After a trip, this spring has to swing a circuit breaker's handle back to off; it gives about 4 N mm there and may take no more than about 12 N mm in the on position, 90 degrees clockwise, or the switch won't stay on. Seen from the cover and measured from the handle's axis, it surrounds a 5 mm journal in a space 3.0 mm wide between hub and case wall. With the handle off, a 1.4 mm peg on the hub stands 5.0 mm out at 203 degrees and is 1.3 mm long, and a 1.4 mm peg on the wall stands 7.6 mm out at 316 degrees and is 1.6 mm long, both counted anticlockwise from the body's length; it must last 20,000 strokes, dry and indoors, and 300,000 are needed a year.

The torque must stay low over a 90 degree swing, which calls for a soft torsion spring: 0.45 mm spring steel wire, coiled and stress relieved, with 4.05 turns at 6.2 mm mean diameter once it is fitted and the handle is off. Its rate is 206,000 x 0.45⁴ / (3667 x 6.2 x 4.05) = 0.092 N mm per degree. Fitted with 45 degrees of twist it gives 4 N mm, and at 135 degrees 12 N mm. The wire then bears 32 x 12.4 / (3.14 x 0.45³) = 1,390 MPa in bending, which only spring wire stands.

The model shows the spring fitted, with the handle off. It must be coiled 45 degrees more open than that, to 4.05 - 45 / 360 = 3.925 turns at 6.2 x 4.05 / 3.925 = 6.4 mm mean diameter. Coiled to the model's shape, it would lie between its pegs without twist and not return the handle to off.

Switching on winds the coil tighter. Its mean diameter shrinks to 6.2 x 4.05 / 4.3 = 5.8 mm, and the bore of 5.4 mm still clears the journal. A pitch of 0.5 mm keeps the turns just apart, and the coil is 2.5 mm high in its 3.0 mm space.

Both legs leave the coil straight and lie on the inner side of their pegs, so winding presses them on. They are 3.9 and 7.5 mm long and reach about 1 mm past the pegs' centres.

The model, in FreeCAD:

```python
"""Handle spring, drawn as fitted with the handle off, not as coiled.

The origin is on the handle's axis, level with the middle of the short leg's wire, 0.45 from the hub.
z points to the cover, and x 240 degrees anticlockwise from the body's length, as seen from the cover.
"""

import math

import FreeCAD as App
import Part
from FreeCAD import Vector

TORSION_WIRE = 0.45
TORSION_R = 3.1
TORSION_PITCH = 0.5
TORSION_TURNS = 4.05
TORSION_LEGS = (3.9, 7.5)


def polar(radius, angle, about=Vector(0, 0, 0)):
    a = math.radians(angle)
    return about + Vector(radius * math.cos(a), radius * math.sin(a), 0)


def rod(path, diameter):
    first = path.OrderedEdges[0]
    start = first.valueAt(first.FirstParameter)
    direction = first.tangentAt(first.FirstParameter)
    section = Part.Wire([Part.Circle(start, direction, diameter / 2).toShape()])
    return path.makePipeShell([section], True, True)


coil = Part.makeHelix(TORSION_PITCH, TORSION_PITCH * TORSION_TURNS, TORSION_R)
coil_start = Vector(TORSION_R, 0, 0)
coil_end = polar(TORSION_R, 360 * TORSION_TURNS, Vector(0, 0, TORSION_PITCH * TORSION_TURNS))
short = Part.makeLine(coil_start - Vector(0, TORSION_LEGS[0], 0), coil_start)
long = Part.makeLine(coil_end, polar(TORSION_LEGS[1], 90 + 360 * TORSION_TURNS, coil_end))
spring = rod(Part.Wire([short, coil.Edges[0], long]), TORSION_WIRE)
spring = spring.mirror(Vector(0, 0, 0), Vector(0, 0, 1))

result = spring
Part.show(result)
```
